- Body of an upright expansion tank. On a warm start it takes in surplus refrigerant gas, which then bleeds slowly back to the compressor's suction side.
- Volume with both ends closed: about 1.2 L.
- Datum: lower end face and axis.
- Ends: two caps with plugs 85.9 mm across and 8 mm long. Their rims rest on the end faces. Both joints must be gas-tight.
- Bleed: a capillary 1.6 mm outside enters level from the right, 130 mm above the datum.
- Pressure: cut-out at 26 bar; must bear three times that, 78 bar.
- Room: 100 mm across, 270 mm between the caps' rims.
- Inside a cabinet at room temperature or somewhat above; holds refrigerant with traces of ester oil.
- Make 120 a year.

Pressure and volume decide this part. A tube with an 85 mm bore and 209 mm between the plugs holds π/4 × 8.5² × 20.9 = 1,190 cm³, about the 1.2 L asked for. At 90 mm outside and 225 mm long it fits the room.

- **Material:** stainless steel 304. The wall is thinnest at the ends, 2 mm round an 86 mm bore. There 78 bar gives 7.8 × 86 / (2 × 2) = 168 MPa, below the steel's yield point of about 210 MPa. Annealed copper breaks at about 200 MPa, which is too close.
- **Ends:** tube as supplied isn't round or accurate enough for a 0.05 mm braze gap. I saw it to length and bore both ends to 86 mm on a lathe. The bores are 9 mm deep for 8 mm plugs, so the caps' rims seat before the plugs touch bottom.
- **Bleed port:** a single 1.7 mm hole, 0.05 mm clear of the capillary all round. It goes through the full 2.5 mm wall, away from the bored ends.

The part in CadQuery (millimetres):

```python
"""Tank shell."""

import cadquery as cq

BRAZE = 0.1  # a socket over its pipe

CAPILLARY = (1.6, 0.5)
TANK = (90, 85)
TANK_SEAT = 86
TANK_L = 225
TANK_PORT = 130
CAP_PLUG = 8

tank = (
    cq.Workplane("XY")
    .circle(TANK[0] / 2)
    .circle(TANK[1] / 2)
    .extrude(TANK_L)
)

port = (
    cq.Workplane("XZ", origin=(0, 0, TANK_PORT))
    .circle((CAPILLARY[0] + BRAZE) / 2)
    .extrude(TANK[0])
)
tank = tank.cut(port)

seat = cq.Workplane("XY").circle(TANK_SEAT / 2).extrude(CAP_PLUG + 1)
tank = tank.cut(seat).cut(seat.translate((0, 0, TANK_L - CAP_PLUG - 1)))

result = tank
```
